In a small 200 V motor, each coil's sides lie in slots of a steel stack and must be insulated from steel and from the next phase.

- Datum: the motor's axis, with the tooth along +x. The tooth is 2.6 mm wide; the slot runs from x 10.8 to 15.8 mm, with R0.25 corners.
- The slot's middle lies 15 degrees from the tooth's; beyond it lies another coil, always of another phase.
- The stack is 35 mm long. The wires run straight for 2 mm beyond each end, then turn across the tooth.
- Each coil side holds 80 wires of 0.33 mm, laid while the slot stands wide open. The slot is closed afterwards.
- Any path from wire to steel over a surface: 2 mm or more.
- Load: the pressure of the wires only. Resin fills the slot later.
- Temperature: about 115 °C.
- Quantity: 24 in a motor, 480,000 a year.

Every tenth of a millimetre here is taken from the copper, so I use polyester film of 0.1 mm. It is cut on a steel-rule die and folded hot over a form. PET suits 115 °C.

One strip goes all the way round the coil side: along the tooth, across the outer end of the slot, back along the slot's middle and across its inner end. Two flaps stay open for the wire and are shut over each other afterwards. They overlap by about 3.5 mm along the slot, so the way out between them is longer than the 2 mm asked. Each flap ends 0.8 mm short of its far corner, so it does not ride up in the fold.

With two flaps from each coil, four layers of film part neighbouring phases where the flaps overlap, and two over the 0.8 mm at each end of the slot. The liner is 39 mm long and stands 2 mm out of the stack at each end, which gives the same distance there. About 9.2 mm² remains for 6.8 mm² of wire. Turned end for end, the same piece fits the tooth's other side.

The model, in FreeCAD:

```python
"""Slot liner. Round one side of the coil on the tooth that lies along +x; turned over, it serves the other side."""

import math
import FreeCAD as App
import Part
from FreeCAD import Vector

TEETH = 12
TOOTH_ANGLE = 360 / TEETH
SHEET_T = 0.5
SHEETS = 70
STACK_L = SHEETS * SHEET_T
TOOTH_W = 2.6
SLOT_FROM, SLOT_TO = 10.8, 15.8  # along a tooth, from the axis
SLOT_CORNER_R = 0.25
LINER_T, LINER_PROUD = 0.1, 2  # each coil side is wrapped all round, and every way from wire to steel is over 2 long
FLAP_PLAY, FLAP_SHORT = 0.015, 0.8  # the two flaps lap over each other between the phases, and each ends so far from its corner


def lean(height, angle):
    """How far a line at this angle to an axis moves away from it over that length of the axis."""
    return height * math.tan(math.radians(angle))


def half_section(points):
    """A closed outline of (x, y) or (x, y, corner radius), here for an extrusion."""
    corners = [Vector(p[0], p[1], 0) for p in points]
    bends = []  # each corner as a single point, or as the start, middle and end of its arc
    for i, p in enumerate(points):
        corner = corners[i]
        if len(p) == 2:
            bends.append([corner])
            continue
        back = (corners[i - 1] - corner).normalize()
        ahead = (corners[(i + 1) % len(corners)] - corner).normalize()
        half_angle = back.getAngle(ahead) / 2
        to_tangent = p[2] / math.tan(half_angle)
        to_arc = p[2] / math.sin(half_angle) - p[2]
        bends.append([corner + back * to_tangent,
                      corner + (back + ahead).normalize() * to_arc,
                      corner + ahead * to_tangent])
    edges = []
    for i, bend in enumerate(bends):
        if len(bend) == 3:
            edges.append(Part.Arc(*bend).toShape())
        edges.append(Part.LineSegment(bend[-1], bends[(i + 1) % len(bends)][0]).toShape())
    return Part.Face(Part.Wire(edges))


def beside_slot_middle(along, distance):
    """The point, so far along a tooth that lies on +x, that stands this distance short of the middle of the slot on its +y side."""
    return along, lean(along, TOOTH_ANGLE / 2) - distance / math.cos(math.radians(TOOTH_ANGLE / 2))


def liner_path(inset=0.0):
    """The liner's outer face, or with its thickness as inset the inner one: outer flap, shoe, tooth, yoke, inner flap."""
    tip, root, side = SLOT_FROM + inset, SLOT_TO - inset, TOOTH_W / 2 + inset
    outer, inner, skew = FLAP_PLAY + inset, 2 * FLAP_PLAY + LINER_T + inset, inset * math.sin(math.radians(TOOTH_ANGLE / 2))
    return [beside_slot_middle(SLOT_TO - FLAP_SHORT + skew, outer), beside_slot_middle(tip, outer), (tip, side), (root, side),
            beside_slot_middle(root, inner), beside_slot_middle(SLOT_FROM + FLAP_SHORT + skew, inner)]


faces = []
for inset in (0, LINER_T):
    first, *folds, last = liner_path(inset)
    faces.append([first, *[(*fold, SLOT_CORNER_R - inset) for fold in folds], last])
liner = half_section(faces[0] + faces[1][::-1]).extrude(Vector(0, 0, STACK_L + 2 * LINER_PROUD))

result = liner
Part.show(result)
```
